Closing a roaming cat toy from above, this shell continues a saucer 156 mm across, with a 25 mm edge radius, from the joint at z = 39 to a flat top at z = 64 (mm above the floor, centre x = y = 0). The lower half offers a locating lip 1.6 high with an outer radius of 76.7, absent for 34 mm at each of six 29 × 14 openings spaced 60° from the x axis, and 2.6 mm screws that come up at radius 60, 30° off the x axis, through 5.25 mm holes in a tray whose top is at z = 41. A 90 mm dome rises through the top from inside, its three tabs reaching z = 57.5 with 2 mm screws at radius 50.5, at 30°, 150° and 270°; a 9 mm button at (0, 57.5) has an 11.5 mm flange at z = 57 and needs 0.6 of upward float, a USB opening of 9.4 × 3.6 lies at +y on the joint, a cat may press with 50 N, and the yearly need is 100,000.

Everything here faces up or down, so the shell can be an ABS moulding from a plain two-part mould. The half-openings along the joint need no slides.

The skin is 2.4 mm thick. A recess of 76.85 mm radius leaves 0.15 mm round the lower half's lip, and it is interrupted at the openings like the lip. Four 6.2 mm posts come down to the tray at z = 41 and end in 5 mm spigots that enter its holes. Their 2.1 mm pilots take the screws from below, so no screw shows on top.

The top opening is 90.4 mm, 0.2 mm clear of the dome all round. The dome's three bosses stop at z = 57.5, so its tabs are clamped under the skin and a pull on the dome can't draw it out. A 12.4 mm boss guides the button in a 9.6 mm bore and stops its flange at z = 57.6.

CAD program (CadQuery, mm):

```python
"""Upper shell."""

import math
import cadquery as cq

DIAMETER = 156
RIM = 25  # radius of the fully rounded rim
SEAM = 39
RADIUS = DIAMETER / 2
CROWN_Z = SEAM + RIM
WALL = 2.4
LIP_W, LIP_H = 1.1, 1.6  # locating lip
SLOTS, SLOT_W, SLOT_H, SLOT_EDGE = 6, 29, 14, 0.4
DOME_R = 45
DOME_FOOT = 55.5
DOME_TAB = 2
DOME_SCREW_R = 50.5
DRAFT, PIN_DRAFT = 0.7, 0.55
LEAN = math.tan(math.radians(DRAFT))
LEAD = 0.3  # lead-in of bores and spigots
SMALL_BOSS = 4.8
SMALL_PILOT = 1.6
LARGE_BOSS = 6.2
LARGE_PILOT = 2.1
POST_R = 60
SPIGOT_D = 5
TRAY = 1.8
TRAY_GAP = 0.2
CAP = TRAY_GAP + TRAY  # height of the tray's top above the seam
PORT_W = 9.4
PORT_H = 3.6
BUTTON_Y, BUTTON_D, BUTTON_FLANGE_Z = 57.5, 9, 57
BUTTON_FLOAT = 0.6
BUTTON_SEAT = BUTTON_FLANGE_Z + BUTTON_FLOAT


def polar(r, angle):
    return r * math.cos(math.radians(angle)), r * math.sin(math.radians(angle))


CENTRE = [(0, 0)]
POSTS = [polar(POST_R, a) for a in (30, 150, 210, 330)]
DOME_ANGLES = (270, 30, 150)
DOME_SCREWS = [polar(DOME_SCREW_R, a) for a in DOME_ANGLES]


def turned(outline, places=CENTRE):
    """An outline of (radius, z), revolved about an upright axis at each place."""
    body = cq.Workplane("XZ").polyline(outline).close().revolve(360, (0, 0, 0), (0, 1, 0)).val()
    return cq.Workplane(obj=cq.Compound.makeCompound([body.moved(cq.Location((x, y, 0))) for x, y in places]))


def post(places, root, tip, d, lead=0):
    """A drafted round post, d across at its tip."""
    r, back = d / 2, math.copysign(lead, root - tip)
    nose = [(r, tip + back), (r - lead, tip)] if lead else [(r, tip)]
    return turned([(0, root), (r + LEAN * abs(tip - root), root), *nose, (0, tip)], places)


def bore(places, mouth, end, d, lead=LEAD, draft=0):
    """A pin hole, d across behind the lead-in at its mouth."""
    r = d / 2
    entry = [(r + lead, mouth), (r, mouth + math.copysign(lead, end - mouth))] if lead else [(r, mouth)]
    return turned([(0, mouth), *entry, (r - abs(end - mouth) * math.tan(math.radians(draft)), end), (0, end)], places)


def deep_bore(places, mouth, end, d):
    """A drafted hole that is d across where the screw or shaft bears, about 4 from its mouth."""
    return bore(places, mouth, end, d + 0.08, draft=PIN_DRAFT)


def saucer(inset=0):
    """The round body, or the surface that lies inset under its skin."""
    r = RIM - inset
    return (
        cq.Workplane("XZ")
        .moveTo(0, SEAM - r)
        .lineTo(RADIUS - RIM, SEAM - r)
        .threePointArc((RADIUS - inset, SEAM), (RADIUS - RIM, SEAM + r))
        .lineTo(0, SEAM + r)
        .close()
        .revolve(360, (0, 0, 0), (0, 1, 0))
    )


def rim_openings():
    """Six feather slots and the charging port, all centred on the seam."""
    # USB Type-C opening
    openings = cq.Workplane("XZ", origin=(0, RADIUS - 4, SEAM)).slot2D(PORT_W, PORT_H).extrude(-8)
    slot = cq.Workplane("YZ", origin=(RADIUS - 10, 0, SEAM)).slot2D(SLOT_W, SLOT_H).extrude(14)
    for k in range(SLOTS):
        openings = openings.union(slot.rotate((0, 0, 0), (0, 0, 1), 360 * k / SLOTS))
    return openings


def beside_slots(width):
    """The room above the seam round each slot, which the locating lip leaves out."""
    return (
        cq.Workplane("XY", origin=(0, 0, SEAM))
        .polarArray(RADIUS - 3, 0, 360, SLOTS)
        .rect(12, width)
        .extrude(LIP_H + 1)
    )


def on_slot_edge(edge):
    """Whether an edge is where a feather slot breaks through the skin."""
    p = edge.positionAt(0.5)
    on_skin = abs(math.hypot(math.hypot(p.x, p.y) - RADIUS + RIM, p.z - SEAM) - RIM) < 0.01
    return on_skin and abs(p.z - SEAM) < SLOT_H / 2 + 0.1 and abs(edge.Center().x) > SLOT_W / 2


def slotted(body):
    """A body with the rim's openings cut, and the slots' outer edges rounded."""
    return body.cut(rim_openings()).edges().filter(on_slot_edge).fillet(SLOT_EDGE)


recess_r, cap, tab = RADIUS - WALL + LIP_W + 0.15, SEAM + CAP, DOME_FOOT + DOME_TAB
fittings = (
    post(POSTS, CROWN_Z, cap, LARGE_BOSS)
    .union(post(POSTS, cap, SEAM + 0.1, SPIGOT_D, lead=LEAD))
    .union(post(DOME_SCREWS, CROWN_Z, tab, SMALL_BOSS))
    .union(post([(0, BUTTON_Y)], CROWN_Z, BUTTON_SEAT, BUTTON_D + 3.4))
    .intersect(saucer(1))
)
above_seam = cq.Workplane("XY", origin=(0, 0, SEAM)).box(
    DIAMETER + 10, DIAMETER + 10, RIM + 5, centered=(True, True, False)
)
# recess for the lip
recess = post(CENTRE, SEAM, SEAM + LIP_H + 0.2, 2 * recess_r).cut(beside_slots(SLOT_W + 4))
shell = (
    slotted(saucer())
    .intersect(above_seam)
    .cut(saucer(WALL))
    .cut(recess)
    .union(fittings)
    .cut(post(CENTRE, CROWN_Z - WALL - 1, CROWN_Z, 2 * DOME_R + 0.4))
    .cut(bore([(0, BUTTON_Y)], BUTTON_SEAT, CROWN_Z + 1, BUTTON_D + 0.6, 0.4, DRAFT))
    .cut(deep_bore(POSTS, SEAM + 0.1, 60, LARGE_PILOT))
    .cut(bore(DOME_SCREWS, tab, CROWN_Z - 1.7, SMALL_PILOT))
)

result = shell
```
